This is the turning column between a robot arm's base and its shoulder. Heights are from the reducer's output face.

That face is 54 mm across, with twelve M3 threads on a 40 mm circle, and lies 2 mm above the reducer's fixed housing. The fixed base round it ends 5 mm up and is 116 mm across; a ring seal on it, 104 to 113 mm across, needs a flat running face 7 mm up. The shoulder sits at 104 mm, with a spigot 87.9 mm across and 4 mm long and six M4 screws on a 97 mm circle, at 55, 90, 125, 235, 270 and 305 degrees. A 16 mm cable tube is glued in on the axis and hangs down through the reducer, and the cables need room to spread above it. An 8 mm stop pin hangs down 36.3 mm behind the axis. It meets a fixed key in the base, which reaches in to 32.3 mm from the axis, from 2 mm below the output face to 5 mm above it.

The reducer turns it with up to 54 N m, and the shoulder tips it with up to 87 N m. It's in plain sight. 20 a year.

Everything but the screw and pin holes is round, so I turn it from 6061 bar, bored from both ends, and drill the holes afterwards. It is 116 mm across, to run flush with the base.

At the bottom a 60 mm boss reaches down to the reducer, and a recess 0.8 mm deep centres it on the 54 mm output. The floor above is 19 mm thick; it gives the cable tube a long seat and the stop pin 12 mm of grip. Twelve 3.4 mm holes take the output screws. At 54 N m each carries 54 / (12 × 0.02) = 225 N.

Above the floor an 88 mm bore leaves the cables room and takes the shoulder's spigot. The wall is 14 mm thick, so the M4 threads, 12 mm deep on the 97 mm circle, sit with 2.5 mm of metal inside them and 7.5 mm outside. The flat ring at 7 mm is the seal's running face.

CAD program (OpenSCAD, mm):

```openscad
// Column. z = 0 is the underside of the arm's base, 118 mm below the reducer's output face; x looks forward.

$fn = 96;
eps = 0.01;

COLUMN_D = 116;
SEAM_Z = 125;
COLUMN_TOP = 222;
J1_SEAT = 98;
J1_PIN = [-36.3, 0];
COLUMN_BORE = 88;
COLUMN_FLOOR = 137;
NECK_PCD = 97;
NECK_SCREWS = [55, 90, 125, 235, 270, 305];
J1_TUBE_D = 16;
FIT = 0.03;
PRESS = 0.02;
CLEAR_M3 = 3.4;

// J1 reducer's output
GEAR_OUT_Z = 20;
GEAR_OUT_D = 54;
GEAR_OUT_PCD = 40;
GEAR_OUT_SCREWS = 12;

out = J1_SEAT + GEAR_OUT_Z;

// Points on a bolt circle, by their angles.
function polar(pcd, angles) = [for (a = angles) pcd / 2 * [cos(a), sin(a)]];

module holes(d, centres, start, end) {
    for (c = centres)
        translate([c[0], c[1], start])
            cylinder(d = d, h = end - start);
}

// Revolves a profile of [diameter, z] points.
module turned(profile) {
    rotate_extrude($fn = 192)
        polygon([for (p = profile) [p[0] / 2, p[1]]]);
}

difference() {
    turned([
        [J1_TUBE_D, out],
        [GEAR_OUT_D + FIT, out],
        [GEAR_OUT_D + FIT, out - 0.8],
        [60, out - 0.8],
        [60, SEAM_Z],
        [COLUMN_D - 1, SEAM_Z],
        [COLUMN_D, SEAM_Z + 0.5],
        [COLUMN_D, COLUMN_TOP],
        [COLUMN_BORE + 1, COLUMN_TOP],
        [COLUMN_BORE, COLUMN_TOP - 0.5],
        [COLUMN_BORE, COLUMN_FLOOR],
        [J1_TUBE_D, COLUMN_FLOOR]
    ]);
    holes(CLEAR_M3, polar(GEAR_OUT_PCD, [for (k = [0 : GEAR_OUT_SCREWS - 1]) 360 * k / GEAR_OUT_SCREWS]),
          out - eps, COLUMN_FLOOR + eps);
    holes(4, polar(NECK_PCD, NECK_SCREWS), COLUMN_TOP - 12, COLUMN_TOP + eps);
    holes(8 - PRESS, [J1_PIN], SEAM_Z - eps, COLUMN_FLOOR + eps);
}
```
